Two therapy heads hang in a metal rack at the back of a cart. The rack is bolted to two steel frame posts, but a plastic lining lies in between, and it must not be squeezed.

Measured from the post's face: the lining is 3 mm thick, spans from 18 to 21 mm, and has a hole of 23.5 mm at each bolt. The rack's back is flat and stands at 21 mm. The post is a 30 mm square tube with 2 mm walls; at each bolt a steel sleeve, 12 mm across with an 8.4 mm bore, is welded into it, flush with its faces. An M6 screw comes through the sleeve and is threaded into the rack. Design what fills the space round that screw.

Rack and heads weigh about 5 kg, centred 105 mm out from the rack's back, so each of the two bolts sees some 2.6 N m of tilt. The screw is tightened to about 9 kN. Indoors, dry; 400 a year.

If the lining were clamped, it would creep and the rack would sag. The spacer therefore passes through the lining's hole and carries the clamp force from metal to metal.

It is turned from 6061-T6 bar, 21 mm long, with a 6.6 mm bore for the M6 screw. An outside diameter of 22 mm leaves 0.75 mm all round in the 23.5 mm hole, which lets the lining shift a little.

That width matters against tilt. Within its chamfers the ring has 319 mm² of face and a section modulus of 950 mm³, so with 9 kN on it the joint at the rack opens only at 9000 × 950 / 319 = 27 N m, ten times the load. The pressure is 9000 / 319 = 28 MPa, easy for aluminium. At the post the tube's thin wall can give, so only the sleeve's end is counted: 58 mm² and 129 mm³. There the joint opens at 9000 × 129 / 58 = 20 N m, still over seven times the load, and the pressure is 9000 / 58 = 155 MPa, below the 240 MPa that 6061-T6 bears before it yields.

The outer edges have 0.3 mm chamfers, so that no burr there keeps the faces apart. A burr on a sharp edge of the bore could still do so, so both ends of the bore have the same 0.3 mm chamfer.

CAD program (CadQuery, mm):

```python
"""Rack spacer."""

import cadquery as cq

COVER_T = 3
BOSS_L = 18
SPACER_D = 22
CLEAR = {2: 2.4, 2.5: 2.9, 3: 3.4, 4: 4.5, 5: 5.5, 6: 6.6, 8: 9, 10: 11, 12: 13}

RACK_SPACER_L = BOSS_L + COVER_T


def make_spacer(length):  # reaches through the lining, so that the rack is clamped to the frame
    return (
        cq.Workplane("XY")
        .circle(SPACER_D / 2)
        .circle(CLEAR[6] / 2)
        .extrude(length)
        .faces("|Z")
        .edges()
        .chamfer(0.3)
    )


result = make_spacer(RACK_SPACER_L)
```
